A rubber safety edge, 26 mm high, runs across each end of a cart 914 mm wide and needs a straight carrier that holds its foot: neck 13.8 mm, barbs 16.8 mm, 8 mm deep. From the middle, M5 fixings lie at 40, 223 and 303 mm to each side; behind each end a block with two M4 threads at 422 and 446 mm lands on the load tray after 1 mm of movement, and a screw from behind at 400 mm has to pin the rubber. A corner can be pushed with 1,800 N, it works outdoors, and 400 are needed a year.

The foot has the same section all along, so a C-shaped 6061-T6 profile holds it, sawn to 914 mm. It is 26 mm high like the edge, and 15 mm deep.

Its 14 mm mouth takes the neck and catches the barbs behind 2 mm lips. It also lets the heads of the M5 screws in from the front, and behind the 8 mm foot 4.5 mm remain for them.

The back is 2.5 mm thick. It has six 6.5 mm holes, whose play covers scatter along the row, two pairs of 4.5 mm for the blocks, and two tapped M4 holes for the pins. The corner blocks are essential: 1,800 N acting 131 mm beyond the last fixing would give about 620 MPa in the bare rail. With the tray taking most of it, I estimate 210 MPa against a yield of 240, still to be tested.

CAD program (CadQuery, mm):

```python
"""Bumper rail."""

import cadquery as cq

CLEAR = {3: 3.4, 4: 4.5, 5: 5.5, 6: 6.6, 8: 9, 10: 11}  # clearance holes for screws
WIDE_HOLE = 6.5
TRAY_W = 914
BUMPER_H = 26
TRACK_D, TRACK_BACK, TRACK_WALL, TRACK_MOUTH = 15, 2.5, 2, 14  # the bumper's C rail
BUMPER_PITCH = 80
EDGE_SCREW_X = 400
BLOCK_X = 434
BLOCK_PITCH = 24
BLOCK_HOLES = [way * BLOCK_X + k * BLOCK_PITCH / 2 for way in (-1, 1) for k in (-1, 1)]
BUTTON_X = 263
BUMPER_HOLES = [x + k * BUMPER_PITCH / 2 for x in (-BUTTON_X, 0, BUTTON_X) for k in (-1, 1)]


def rod(xs, d, length):
    """Round rods along x, which run from y = 0 toward -y."""
    return cq.Workplane("XZ").pushPoints([(x, 0) for x in xs]).circle(d / 2).extrude(length)


def track_section():
    """The C rail that takes the safety edge's foot, as (y, z)."""
    half, inner = BUMPER_H / 2, BUMPER_H / 2 - TRACK_WALL
    top = [(0, half), (-TRACK_D, half), (-TRACK_D, TRACK_MOUTH / 2), (TRACK_WALL - TRACK_D, TRACK_MOUTH / 2), (TRACK_WALL - TRACK_D, inner), (-TRACK_BACK, inner)]
    return top + [(y, -z) for y, z in top[::-1]]


rail = (
    cq.Workplane("YZ")
    .polyline(track_section())
    .close()
    .extrude(TRAY_W / 2, both=True)
    .cut(rod(BUMPER_HOLES, WIDE_HOLE, TRACK_BACK))
    .cut(rod((-EDGE_SCREW_X, EDGE_SCREW_X), 4, TRACK_BACK))
    .cut(rod(BLOCK_HOLES, CLEAR[4], TRACK_BACK))
)

result = rail
```
